- First reduction after the motor in a steering servo: 4 to 1.
- Driven by a brass 12-tooth pinion, module 0.3, 20 degrees, profile shift +0.4, at 9.0 mm centres.
- Turns at up to 7,500 rpm and reverses all the time, so inertia counts.
- Tooth force at motor stall: 8 N.
- Sits on a knurled steel hub, 3.32 across and 1.0 long, which carries the torque on to the next mesh.
- Heights from the deck: a bush flange ends at 0.3, the motor pinion's teeth at 1.6, and the next wheel starts at 1.7.
- On the side away from the motor, a 5.5 mm shaft stands 10.4 mm from the axis.
- Greased. 1,500 a year. Our finest hob is module 0.3.

Four times 12 teeth is 48, and (12 + 48) x 0.3 / 2 gives the 9.0 centres. The pinion's shift of +0.4 is answered by -0.4 here, so those centres hold. The tips come to 14.76 across, which passes the neighbouring shaft by 0.27 mm.

At this speed the wheel adds to what the motor must reverse, and the load is small. Over a 1 mm face, 8 N makes about 8 / (1 x 0.3 x 0.35) = 76 MPa at the tooth root. So steel isn't needed; 7075-T6 carries it at a third of the weight.

The 1 mm face matches the hub and fits below the next wheel. The blank is turned with a 3.3 bore, chamfered on one side to start it over the knurl, and then hobbed. Each tooth is thinned by 0.02 for backlash. The web stays plain, as there is too little thickness to hollow.

The model, in build123d:

```python
"""Gear 1 wheel. z = 0 is its underside, which runs 0.35 above the deck: the bush flange's 0.3 and 0.05 of end play."""

from math import acos, cos, pi, radians, sin, tan
from build123d import *

WHEEL_1 = (0.3, 48, -0.4, 0.02)
PRESSURE_ANGLE = 20
WHEEL_1_FACE = 1
HUB_1_D = 3.3
SMALL_BREAK = 0.1


def tip_d(gear):
    module, teeth, shift, _ = gear
    return module * (teeth + 2 + 2 * shift)


def gear_outline(gear):
    """Involute spur teeth, the first one on +X."""
    module, teeth, shift, thinning = gear
    alpha, pitch_r, tip_r = radians(PRESSURE_ANGLE), module * teeth / 2, tip_d(gear) / 2
    base_r, root_r = pitch_r * cos(alpha), tip_r - 2.25 * module
    thick = module * (pi / 2 + 2 * shift * tan(alpha)) - thinning

    def flank(r, tooth, side):
        roll = acos(min(base_r / r, 1))
        angle = 2 * pi * tooth / teeth + side * (thick / (2 * pitch_r) + tan(alpha) - alpha - tan(roll) + roll)
        return Vector(r * cos(angle), r * sin(angle))

    start_r = max(base_r, root_r)
    radii = (start_r, (3 * start_r + 2 * tip_r) / 5, tip_r)
    edges = []
    for k in range(teeth):
        rise, fall = [flank(r, k, -1) for r in radii], [flank(r, k, 1) for r in reversed(radii)]
        edges += [Edge.make_three_point_arc(*rise), Edge.make_line(rise[-1], fall[0]), Edge.make_three_point_arc(*fall),
                  Edge.make_line(flank(root_r, k, 1), flank(root_r, k + 1, -1))]
        if root_r < base_r:
            edges += [Edge.make_line(flank(root_r, k, -1), rise[0]), Edge.make_line(fall[-1], flank(root_r, k, 1))]
    return Face(Wire(edges))


gear = WHEEL_1
face = WHEEL_1_FACE
bore = HUB_1_D

with BuildPart() as p:
    with BuildSketch():
        add(gear_outline(gear))
    extrude(amount=face)
    with Locations((0, 0, face)):
        CounterSinkHole(bore / 2, bore / 2 + SMALL_BREAK, counter_sink_angle=90)

result = p.part
```
